Behind a welding robot's wrist, a hollow gear unit turns the whole forearm. This piece joins the two. Measure from the unit's output face: the output is 62 mm in diameter with eight M4 threads on a 46 mm circle; its fixed case, 74 mm across, ends 4 mm behind that face, and the fixed housing, 114 mm across, 6 mm behind. The forearm tube starts 14 mm in front, with a 114 mm flange, sixteen M4 holes on 103 mm and an 80 mm locating bore 7 mm deep. A cable liner of 19 mm passes through the middle. Torque peaks at 56 N m and bending is about 80 N m. The joint's zero position must be checkable by a gauge at the rim. Yearly need: 300.

The hub steps from a small bolt circle to a large one, and everything about it is round, so it is turned in two chuckings from 6061-T6. Aluminium keeps weight off the joints behind it.

A 62 mm seat, 3 mm deep, centres it on the output. A wider 78 mm recess clears the fixed case by 1 mm, and the rim runs 1 mm from the housing, which leaves little gap for dust. The web under the eight screws is 9 mm thick. With about 6.5 kN in each screw, friction holds 8 × 6,500 × 0.15 × 0.023 = 179 N m against the 56.

In front, a spigot 79.96 mm in diameter and 5 mm long centres the tube. The sixteen threads run right through the rim, which is 19 mm thick. A 60 mm pocket gives access to the inner screws and saves weight. The liner sits in a 19 mm bore through the web. A notch in the rim takes the zero gauge.

CAD program (FreeCAD, mm):

```python
"""Forearm hub. Its axis is y: the gear unit's output face lies at y = -127, and the forearm's tube in front of it, toward -y."""

import FreeCAD as App
import Part
from FreeCAD import Vector

Y = Vector(0, 1, 0)
LEAD_IN = 0.5
FIT = 0.04
THREAD_CLEAR = {4: 4.5}
NOTCH_WIDE, NOTCH_DEEP, NOTCH_LONG = 6, 3, 5
NOTCH_CORNER = 1.7
NOSE = 57
J4_OUTPUT_Y = -127
LINER = 19
HUB_Y = (-122, -141)
TUBE_SEAT = 80


def ring(y, pitch, count, start=0):
    """Points on a pitch circle about y; angles count from x."""
    return [App.Rotation(Y, start + 360 * k / count).multVec(Vector(pitch / 2, 0, 0)) + Y * y for k in range(count)]


def holes(d, depth, points):
    return [Part.makeCylinder(d / 2, depth, p, Y) for p in points]


J4_REDUCER_OUTPUT, J4_REDUCER_FRONT = 62, 74
J4_OUTPUT_GRIP = 9
HUB_SPIGOT, HUB_WEB, HUB_POCKET = HUB_Y[1] - 5, J4_OUTPUT_Y - J4_OUTPUT_GRIP, 60

back, front = HUB_Y
spigot_radius = TUBE_SEAT / 2 - FIT / 2
recess_radius = (J4_REDUCER_FRONT + 4) / 2
output_radius = J4_REDUCER_OUTPUT / 2

# A profile of (radius, height) corners, revolved.
profile = [
    (LINER / 2, J4_OUTPUT_Y),
    (output_radius, J4_OUTPUT_Y),
    (output_radius, back - 2 - LEAD_IN),
    (output_radius + LEAD_IN, back - 2),
    (recess_radius, back - 2),
    (recess_radius, back),
    (NOSE - 1, back),
    (NOSE, back - 1),
    (NOSE, front),
    (spigot_radius, front),
    (spigot_radius, HUB_SPIGOT + LEAD_IN),
    (spigot_radius - LEAD_IN, HUB_SPIGOT),
    (HUB_POCKET / 2, HUB_SPIGOT),
    (HUB_POCKET / 2, HUB_WEB),
    (LINER / 2 + LEAD_IN, HUB_WEB),
    (LINER / 2, HUB_WEB + LEAD_IN),
]
corners = [Vector(r, y, 0) for r, y in profile]
hub = Part.Face(Part.makePolygon(corners + corners[:1])).revolve(Vector(0, 0, 0), Y, 360)

# The hub's half of a zero mark: a notch in the edge between the rim and the back face.
notch = Part.makeBox(3 * NOTCH_DEEP, NOTCH_LONG, NOTCH_WIDE,
                     Vector(-NOSE - 2 * NOTCH_DEEP, back - NOTCH_LONG, -NOTCH_WIDE / 2))
inner = [e for e in notch.Edges if e.CenterOfMass.x > -NOSE and abs(e.CenterOfMass.z) > 1]
notch = notch.makeFillet(NOTCH_CORNER, inner)

# J4 output screws
output_holes = holes(THREAD_CLEAR[4], J4_OUTPUT_GRIP, ring(HUB_WEB, 46, 8))
# Forearm flange screws: the thread runs right through the hub
flange_holes = holes(4, back - front, ring(front, 103, 16, 180 / 16))

hub = hub.cut([notch] + output_holes + flange_holes)

result = hub
Part.show(result)
```
